A spindle of 60 mm enters our vacuum chamber from the air below and turns at 200 rpm. Rings of magnetic fluid seal it. A ring magnet, 10 mm high, lies between two equal poles and drives its flux through them and the magnetic steel spindle. You design the pole.

- The housing's bore is 90 mm. The lower pole stands on a shoulder there, open to 79 mm inside.
- From that shoulder upward there are 40.8 mm for both poles and the magnet. Leave about 0.8 mm of end play.
- The fluid must bridge a gap of 0.1 mm to the spindle and hold 1 bar across the pair.
- No air may pass between pole and housing. O-rings of 85 x 3 mm are in stock.

The housing is water-cooled. We need 20 a year.

The pole must carry the magnet's flux, so it is turned from 420, a magnetic stainless steel; 304L would not carry it. Each pole is 15 mm high: 15 + 10 + 15 = 40 mm, which leaves the 0.8 mm of play.

The bore is 60.2 mm, 0.1 mm clear of the spindle. Four grooves, 2.5 mm wide and 1.9 mm deep, leave five lands of 1 mm. The flux crowds into these lands and holds a ring of fluid at each. Two poles make ten rings, so each has to hold only 1/10 = 0.1 bar.

The outside is 89.96 mm. In the 90 mm bore the pole can shift by 0.02 mm at most, which still leaves 0.08 mm at the spindle.

A groove 4 mm wide, with its root at 85.35 mm, takes the O-ring at mid-height. The room up to the housing is (90 - 85.35)/2 = 2.3 mm, so the 3 mm cord is squeezed by about 22%.

CAD program (FreeCAD, mm):

```python
"""Pole piece."""

import FreeCAD as App
import Part
from FreeCAD import Vector

SEAL_D = 60
BEARING_D = 90
POLE_H = 15
POLE_RING = (85, 3)


def sleeve(outer, bore, z0, z1):
    base = Vector(0, 0, z0)
    return Part.makeCylinder(outer / 2, z1 - z0, base).cut(
        Part.makeCylinder(bore / 2, z1 - z0, base))


part = sleeve(BEARING_D - 0.04, SEAL_D + 0.2, 0, POLE_H)
for k in range(4):
    part = part.cut(sleeve(SEAL_D + 4, SEAL_D, 1 + 3.5 * k, 3.5 + 3.5 * k))
part = part.cut(sleeve(BEARING_D, BEARING_D - 1.55 * POLE_RING[1], POLE_H / 2 - 2, POLE_H / 2 + 2))

result = part
Part.show(result)
```
